Oil has to reach a steam engine's valve while it runs, from a small pot above the valve chamber: steam rises through a 2 mm standpipe 14 mm long, condenses, and the water floats oil over the pipe's rim. The block's top has an M7 x 0.75 hole, 7.2 mm deep, and the valve comes up to 7.3 mm below that face; a cylinder cover's edge is 7.2 mm from the hole's axis. The filler plug has an M10 x 0.75 thread, reaches 5.5 mm into the pot and seals with a 9 x 1 mm O-ring under its rim; the standpipe must end 1 mm below it. A filling should hold at least 0.3 ml. We make 30 a year, for 8 bar and 152 °C.

The oil lies between the pot's floor and the standpipe's rim, so those two heights set the capacity. The rim is 6.5 mm below the pot's top, 1 mm under the plug. With the floor at 12.5 mm and a well 9.25 mm across, the M10 core size, that is 6 × 64 mm² = 0.38 ml.

The pot is 12.5 mm outside, which leaves 1.6 mm of wall round the well and stays about 1 mm inside the line of the cover's edge. A recess 10.5 mm wide and 1.4 mm deep at the mouth takes the O-ring, with a small countersink to lead it in.

Below, a 9 mm neck seats on the block, and the M7 stud is 6.5 mm long, 0.8 mm clear of the valve. A 2.05 mm hole runs through it and holds the standpipe for soldering.

I turn it from 303 stainless, which stands hot water without plating.

The model, in FreeCAD:

```python
"""Lubricator."""

import FreeCAD as App
import Part
from FreeCAD import Vector

SEAL_GROOVE = 1.4
OILER_D = 12.5
OILER_ENDS = (6.5, 20)
OILER_WELL = 12.5
OILER_TUBE = (2, 14)

STUD_D, STUD_PITCH, STUD_TIP, STUD_RELIEF = 7, 0.75, -6.5, 1.2
STUD_DEPTH = 0.7 * STUD_PITCH  # of the thread


def bore(diameter, depth):
    top = OILER_ENDS[1]
    return Part.makeCylinder(diameter / 2, depth, Vector(0, 0, top - depth))


pot = Part.makeCylinder(
    OILER_D / 2, OILER_ENDS[1] - OILER_ENDS[0], Vector(0, 0, OILER_ENDS[0])
)
pot = pot.makeChamfer(0.6, [e for e in pot.Edges if isinstance(e.Curve, Part.Circle)])
neck = Part.makeCylinder(9 / 2, OILER_ENDS[0])

# An outside thread on the Z axis, from its root to its tip.
relief = Part.makeCylinder(
    STUD_D / 2 - STUD_DEPTH, STUD_RELIEF, Vector(0, 0, -STUD_RELIEF)
)
stud = Part.makeCylinder(
    STUD_D / 2, -STUD_RELIEF - STUD_TIP, Vector(0, 0, STUD_TIP)
)
stud = stud.makeChamfer(
    STUD_DEPTH, [e for e in stud.Edges if e.BoundBox.ZMax < STUD_TIP + 0.01]
)

pot = pot.multiFuse([neck, relief, stud])

# Seal groove with its countersink
pot = pot.cut(bore(10.5, SEAL_GROOVE))
sink = (10.8 - 10.5) / 2
pot = pot.cut(
    Part.makeCone(10.5 / 2, 10.8 / 2, sink, Vector(0, 0, OILER_ENDS[1] - sink))
)

# Tapped well, then the oil tube's hole up into it
pot = pot.cut(bore(10, 6.7))
pot = pot.cut(bore(10 - 0.75, OILER_WELL))
pot = pot.cut(bore(OILER_TUBE[0] + 0.05, OILER_ENDS[1] - STUD_TIP))

result = pot.removeSplitter()
Part.show(result)
```
